An anti-roll bar under a mobile robot makes both sprung wheels rise together, and this part links one end of the bar to a wheel's axle clamp. Take as datum the clamp's flat underside, midway between two tapped M6 holes that lie 16 mm ahead of and behind it. The bar is 12 mm steel with its axis 10.7 mm below the datum, parallel to the axle; its straight end runs from 18 mm inboard to 6 mm outboard. As the wheel travels, the end turns and shifts 2.2 mm fore and aft. It pushes up or down with up to 170 N. A turning motor cover stands 11 mm outboard, and nothing may hang more than 30 mm below the clamp. The floor throws up water and grit, nobody will grease it, and 2,000 are needed a year.

With no grease, the bar should run in plastic. Acetal slides on steel, barely swells in water and machines cleanly, so I saw blocks from flat bar and mill one slot.

The slot is 12.1 mm high, which leaves 0.1 mm of play, and 18.1 mm long. That gives the bar 3 mm each way for its 2.2 mm of shift. The block is 16 mm wide, so it ends 3 mm short of the motor cover and holds 14 mm of the bar. The pressure is 170 / (12 × 14) = 1 MPa.

At 20 mm high, 3.25 mm remains under the slot. Taken as a simple beam over 18.1 mm, that strip sees 27 MPa, which acetal bears. The block is 48 mm long, with two 6.6 mm holes for screws from below; 3.6 mm of wall stands between slot and hole.

The part in CadQuery (millimetres):

```python
"""Bar eye. It hangs under the axle clamp; the bar's end slides in the slot as its arm swings."""

import cadquery as cq

WHEEL_D = 170
AXLE_Z = WHEEL_D / 2
AXLE_FLATS = 14
CARRIER_Z = AXLE_Z + AXLE_FLATS / 2
CLAMP_L = 48
CLAMP_H = 22
CLAMP_GAP = 0.3
CLAMP_HOLES = (10, 16)
CLAMP_Z = CARRIER_Z - CLAMP_GAP - CLAMP_H
BAR_D = 12
BAR_Z = 59
BAR_PLAY = 0.1
BLOCK_W = 16
EYE_H = 20
EYE_SLIDE = 3

bore = BAR_D + BAR_PLAY

slot = (
    cq.Workplane("YZ")
    .center(0, BAR_Z - CLAMP_Z)
    .slot2D(bore + 2 * EYE_SLIDE, bore)
    .extrude(BLOCK_W, both=True)
)

result = (
    cq.Workplane("XY")
    .rect(BLOCK_W, CLAMP_L)
    .extrude(-EYE_H)
    .cut(slot)
    .faces(">Z")
    .workplane(origin=(0, 0, 0))
    .pushPoints([(0, CLAMP_HOLES[1]), (0, -CLAMP_HOLES[1])])
    .hole(6.6)
)
```
